This is the frame's half of a drone's folding arm joint. Datum: the middle of the face where the halves meet, x outward, z up.

- Frame tube: 40 mm, ends at x = -14, crossed by a plumb 4 mm fitted screw at x = -35.
- Moving half: its face is 45 mm across. It swings down 90° on a level 6 mm screw at x = -10, z = -30, with a lug 17 mm wide over its bushes. When it hangs, its heel rests under this part at z = -22.5.
- Latch: turns on an upright screw with M5 thread at x = -9, on a seat at z = 29.4. A 3 mm stop pin stands 8 mm behind it.
- Leads of 8 and 2.5 mm pass through, 8 mm to either side of the axis.
- A hose clip begins 69 mm behind the face.

The rotor lifts with 155 N at x = 321. Spray must stay out in flight. 1,200 a year.

Lift turns the arm about the low pivot and shuts the joint: 155 N x 331 mm = 51 N m, so about 1 kN at the top of the face and as much at the pivot. The face is therefore the flight stop, and the part is milled from 7075.

An eight-sided sleeve, 45 mm across flats and 60 mm long, holds 46 mm of tube in a 40.1 mm bore. Its rear is slit on both sides for 21 mm and pinched by two M3 screws; the reamed cross hole sets the roll. The front 14 mm narrows to 29 mm, which stops the tube and passes the leads.

That leaves a face wide enough for a groove 2 mm deep, which squeezes a 2.5 mm O-ring by a fifth. Below, a fork with a 17.2 mm gap has cheeks of 13.9 mm, so the pivot bears at only 6 MPa. On top the flange rises to the latch's seat, with about 15 mm of M5 thread under it.

The part in CadQuery (millimetres):

```python
"""Fixed hinge half."""

from math import cos, radians, sin, tan
import cadquery as cq

CLEAR = {3: 3.4, 4: 4.5, 5: 5.5}               # clearance holes, ISO 273
LEAD_IN = 0.5
FITTED_BORE = 4.02
PIVOT_X, PIVOT_Z = -10, -30                    # fold pivot, from the middle of the face where the halves meet
TUBE_BORE = 40.1
SLEEVE_AF, SLEEVE_L, SLEEVE_STOP, CABLE_BORE = 45, 60, 14, 29
SLIT_W, SLIT_L = 1.5, 21
PINCH_Y, PINCH_IN, PINCH_LUG = 26, 5.5, (11, 30, 13)     # lug: length, reach, height
FLANGE_L, BOSS_W, BOSS_Z = 20, 18, 29.4
LUG_R = 7
FORK_GAP = 17.2
FIXED_BOLT_X = -35
FORK_LEAN = 30
RING_BORE = 32
RING_DEPTH = 2
RING_GROOVE = 3.2
RING_SEAT = RING_BORE + 0.8                    # stretched, it stays in the open hinge
LATCH_X = -9
DOWEL_R = 8
FORK_BORE = 6.03
DOWEL_BORE = 2.98
DOWEL_DEPTH = 7


def both_sides(corners):
    """The corners of the +x half, and back along their mirror image."""
    return [*corners, *[(-x, y) for x, y in reversed(corners) if x]]


HALF = SLEEVE_AF / 2
FLAT = HALF * tan(radians(22.5))
OCTAGON = both_sides([(FLAT, -HALF), (HALF, -FLAT), (HALF, FLAT), (FLAT, HALF)])


def make_sleeve():
    """An eight-sided sleeve that runs from the face along -x, with its pinch lugs."""
    length, reach, height = PINCH_LUG
    end, root = -SLEEVE_L, -SLEEVE_L + length
    lugs = (
        cq.Workplane("XY")
        .workplane(offset=-height / 2)
        .polyline([
            (end, -reach), (root, -reach), (root, -HALF), (root + 6, -HALF),
            (root + 6, HALF), (root, HALF), (root, reach), (end, reach),
        ])
        .close()
        .extrude(height)
    )
    lugs = lugs.edges("|Z").edges("not(<Y or >Y or >X)").fillet(5)
    lugs = lugs.edges("|Z").edges("<Y or >Y").fillet(2)

    slit = cq.Workplane("XY").box(2 * SLIT_L, 3 * reach, SLIT_W).translate((end, 0, 0))
    pinch_spots = [(end + PINCH_IN, side * PINCH_Y) for side in (1, -1)]
    clearance = cq.Workplane("XY").pushPoints(pinch_spots).circle(CLEAR[3] / 2).extrude(height)
    thread = cq.Workplane("XY").pushPoints(pinch_spots).circle(3 / 2).extrude(-height)  # M3
    bolt = (
        cq.Workplane("XY", origin=(FIXED_BOLT_X, 0, HALF))
        .circle(FITTED_BORE / 2)
        .extrude(-SLEEVE_AF)
    )
    return (
        cq.Workplane("YZ")
        .polyline(OCTAGON)
        .close()
        .extrude(-SLEEVE_L)
        .union(lugs)
        .cut(slit)
        .cut(clearance)
        .cut(thread)
        .cut(bolt)
    )


def make_sleeve_bores():
    tube_r, cable_r = TUBE_BORE / 2, CABLE_BORE / 2
    return (
        cq.Workplane("XY")
        .polyline([
            (0, 0),
            (0, cable_r + LEAD_IN),
            (-LEAD_IN, cable_r),
            (-SLEEVE_STOP, cable_r),
            (-SLEEVE_STOP, tube_r),
            (-SLEEVE_L + LEAD_IN, tube_r),
            (-SLEEVE_L, tube_r + LEAD_IN),
            (-SLEEVE_L, 0),
        ])
        .close()
        .revolve(360, (0, 0), (1, 0))
    )


def make_fork():
    x, z = LUG_R * cos(radians(FORK_LEAN)), -LUG_R * sin(radians(FORK_LEAN))
    reach = FLANGE_L / 2
    knee = PIVOT_Z + z + (reach - x) / tan(radians(FORK_LEAN))
    fork = (
        cq.Workplane("XZ")
        .workplane(offset=-HALF)
        .moveTo(PIVOT_X - reach, -HALF)
        .lineTo(PIVOT_X + reach, -HALF)
        .lineTo(PIVOT_X + reach, knee)
        .lineTo(PIVOT_X + x, PIVOT_Z + z)
        .threePointArc((PIVOT_X, PIVOT_Z - LUG_R), (PIVOT_X - x, PIVOT_Z + z))
        .lineTo(PIVOT_X - reach, knee)
        .close()
        .extrude(SLEEVE_AF)
    )
    gap = (
        cq.Workplane("XY")
        .box(2 * FLANGE_L, FORK_GAP, 20, centered=(True, True, False))
        .translate((PIVOT_X, 0, -HALF - 20))
    )
    bore = (
        cq.Workplane("XZ", origin=(PIVOT_X, HALF, PIVOT_Z))
        .circle(FORK_BORE / 2)
        .extrude(SLEEVE_AF)
    )
    return fork.cut(gap).cut(bore)


def make_fixed_hinge_half():
    flange = (
        cq.Workplane("YZ")
        .polyline(both_sides([(HALF, -HALF), (HALF, FLAT), (BOSS_W / 2, BOSS_Z)]))
        .close()
        .extrude(-FLANGE_L)
    )
    # groove of the face seal
    groove = (
        cq.Workplane("YZ")
        .circle(RING_SEAT / 2 + RING_GROOVE)
        .circle(RING_SEAT / 2)
        .extrude(-RING_DEPTH)
    )
    latch = cq.Workplane("XY", origin=(LATCH_X, 0, BOSS_Z)).circle(5 / 2).extrude(-BOSS_Z)  # M5
    dowel = (
        cq.Workplane("XZ", origin=(LATCH_X - DOWEL_R, 0, BOSS_Z))
        .polyline([
            (0, 0),
            (DOWEL_BORE / 2, 0),
            (DOWEL_BORE / 2, -DOWEL_DEPTH),
            (0, -DOWEL_DEPTH - 0.3 * DOWEL_BORE),
        ])
        .close()
        .revolve(360, (0, 0), (0, 1))
    )
    return (
        make_sleeve()
        .union(flange)
        .union(make_fork())
        .cut(make_sleeve_bores())
        .cut(groove)
        .cut(latch)
        .cut(dowel)
    )


result = make_fixed_hinge_half()
```
